Above the lidar of a patrol robot hangs a hollow visor of white ABS, open below; it needs a white ceiling that keeps view and dirt out. Sizes are from the mast's axis. At the ceiling's level the visor's inner walls stand 168 mm ahead, 124 mm behind and 112 mm to each side, with corner radii of 97 mm in front and 42 mm behind. A stem of the same ABS with a 3.5 mm wall comes up from below and ends at the ceiling's underside. Its inner face is 54 mm ahead of the axis, then slants back 59 mm from the axis to meet the visor's sides. Inside the stem an 80 mm mast tube and cables must pass. The lidar's top is 15 mm lower. Nothing loads the ceiling except cleaning. Build rate: 100 a year.

This is a flat cover with no load, so it is laser-cut from 3 mm white ABS sheet. It needs no tool, matches visor and stem in colour, and bonds to both because they are ABS too.

The outline follows the visor's inner wall with a 0.6 mm gap for adhesive, which makes it about 291 × 223 mm. A formed visor of this size can come out 0.8 mm narrow, or 0.4 mm on each side. With a gap of only 0.1 mm the sheet would then jam in it; with 0.6 mm it still has 0.2 mm of room. The adhesive is a white two-part methacrylate, which bonds ABS and fills the gap. The bond all round also ties the visor's open lower edge together.

The opening has the stem's shape but is smaller. Its front edge is 48 mm from the mast's axis and its slanting edges 49.5 mm. The sheet therefore covers the stem's front and slanting walls and reaches 6 to 12 mm past them, which gives the glue its full 3.5 mm width even if the formed stem is a little off. The mast tube still clears the edge by 8 mm, and toward the rear the opening widens to 200 mm for the cables.

The part in FreeCAD (millimetres):

```python
"""Soffit. It closes the visor over the lidar."""

import math
import FreeCAD as App
import Part
from FreeCAD import Vector

Z = Vector(0, 0, 1)


def tan(angle):
    return math.tan(math.radians(angle))


def whole(half):
    """Corners of an outline that is symmetric about its first axis."""
    return [*half, *((c[0], -c[1], *c[2:]) for c in reversed(half))]


def directions(corners):
    """Each corner with the unit directions of the sides into and out of it."""
    for before, corner, after in zip([corners[-1], *corners], corners, [*corners[1:], corners[0]]):
        a, b = (Vector(q[0] - p[0], q[1] - p[1], 0).normalize() for p, q in ((before, corner), (corner, after)))
        yield corner, a, b


def rounded(corners, z):
    """A face at height z through corners (u, v, radius)."""
    arcs = []
    for (u, v, radius), a, b in directions(corners):
        point = Vector(u, v, z)
        half = a.getAngle(b) / 2
        setback = radius * math.tan(half)
        middle = point + (b - a).normalize() * (radius / math.cos(half) - radius)
        arcs.append((point - a * setback, middle, point + b * setback))
    edges = []
    for arc, following in zip(arcs, [*arcs[1:], arcs[0]]):
        edges.append(Part.Arc(*arc).toShape())
        edges.append(Part.LineSegment(arc[2], following[0]).toShape())
    return Part.Face(Part.Wire(edges))


def grown(corners, by):
    """The corners of an anticlockwise outline, moved outward."""
    out = []
    for corner, a, b in directions(corners):
        shift = (a + b).cross(Z) * (by / (1 + a.dot(b)))
        out.append((corner[0] + shift.x, corner[1] + shift.y, *(r + math.copysign(1, a.cross(b).z) * by for r in corner[2:])))
    return out


def block(corners, low, high):
    """An outline extruded from low to high."""
    return rounded(corners, low).extrude(Vector(0, 0, high - low))


WALL = 3.5  # formed ABS
BOND = 0.6  # gap-filling adhesive between sheet and visor, which can come out 0.4 narrower on each side
SKIN = 3  # thickness of the sheet
DRAFT = 1
MAST_W, MAST_R = 230, 45
COLLAR_TOP = 802
COLLAR = whole([(171, MAST_W / 2, 100), (-127, MAST_W / 2, MAST_R)])
SOFFIT_OPENING = whole([(48, 24, 8), (-40, 100, 8), (-112, 100, 30)])
SLOT_Z = (665, 762)

low, high = SLOT_Z[1], SLOT_Z[1] + SKIN
part = block(grown(COLLAR, (COLLAR_TOP - high) * tan(DRAFT) - WALL - BOND), low, high)
part = part.cut(block(SOFFIT_OPENING, low, high))

result = part
Part.show(result)
```
